A robot scoops balls and barrels up a ramp, but the ramp's metal edge ends above the floor. This part closes the step, so that pieces roll on without a bump. One a year.

Measured from the ramp's front edge, along its top face:
- The ramp slopes at 14° and is 263.7 mm wide. Its top edge is 11.3 mm above the floor.
- No. 8 bolts go through the ramp 19.05 mm behind the edge, on the centreline and 101.6 mm to each side.
- A roller with soft flaps turns above. Their tips pass 2.3 mm over the plane of the ramp's top face, 16 mm ahead of the edge.
- The part must not drag on flat foam tiles, and must survive being driven against field parts.
- Drivers want to see the floor through it.

There are only 2.3 mm between ramp and flaps, and the part will be bumped, so it should be thin and give way. I use clear polycarbonate sheet, 0.5 mm thick. It flexes and springs back where acrylic would crack, and it leaves 1.8 mm under the flaps.

It is a flat rectangle, laser-cut, as wide as the ramp. It runs 42 mm ahead of the ramp's edge, in line with the slope. That lowers it by 42 × sin 14° = 10.2 mm, so the front edge is about 1.1 mm above the floor. Reaching the floor would take 46.7 mm, and the sheet would then rub on every tile.

Behind the edge it overlaps the ramp by 26 mm. Three round 4.4 mm holes take the bolts, each with about 7 mm of sheet behind its centre. The corners are rounded to 5 mm, so that they don't catch. It lies on top of the ramp, so a piece rolling in meets its thin front edge and no upward step where the ramp begins.

The part in FreeCAD (millimetres):

```python
"""Ramp lip."""

import FreeCAD as App
import Part
from FreeCAD import Vector

P = 12.7  # hole grid
CLEAR = 4.4  # clearance and pivot hole for No. 8
RAMP_HOLES = 21
RAMP_TRIM = 1.5
RAMP_X = RAMP_HOLES * P / 2 - RAMP_TRIM
STRIP_XS = [k * 4 * P for k in range(-2, 3)]
LIP_T, LIP_U0, LIP_U1, LIP_BOLT_U = 0.5, -42.0, 26.0, 1.5 * P  # a clear sheet carries the ramp down to the floor

# A flat plate about z = 0.
plate = Part.makeBox(2 * RAMP_X, LIP_U1 - LIP_U0, LIP_T, Vector(-RAMP_X, LIP_U0, -LIP_T / 2))
plate = plate.makeFillet(5, [e for e in plate.Edges if e.BoundBox.ZLength > LIP_T / 2])

rounds = [Part.makeCylinder(CLEAR / 2, LIP_T + 2, Vector(x, LIP_BOLT_U, -LIP_T / 2 - 1)) for x in STRIP_XS[::2]]

result = plate.cut(rounds)
Part.show(result)
```
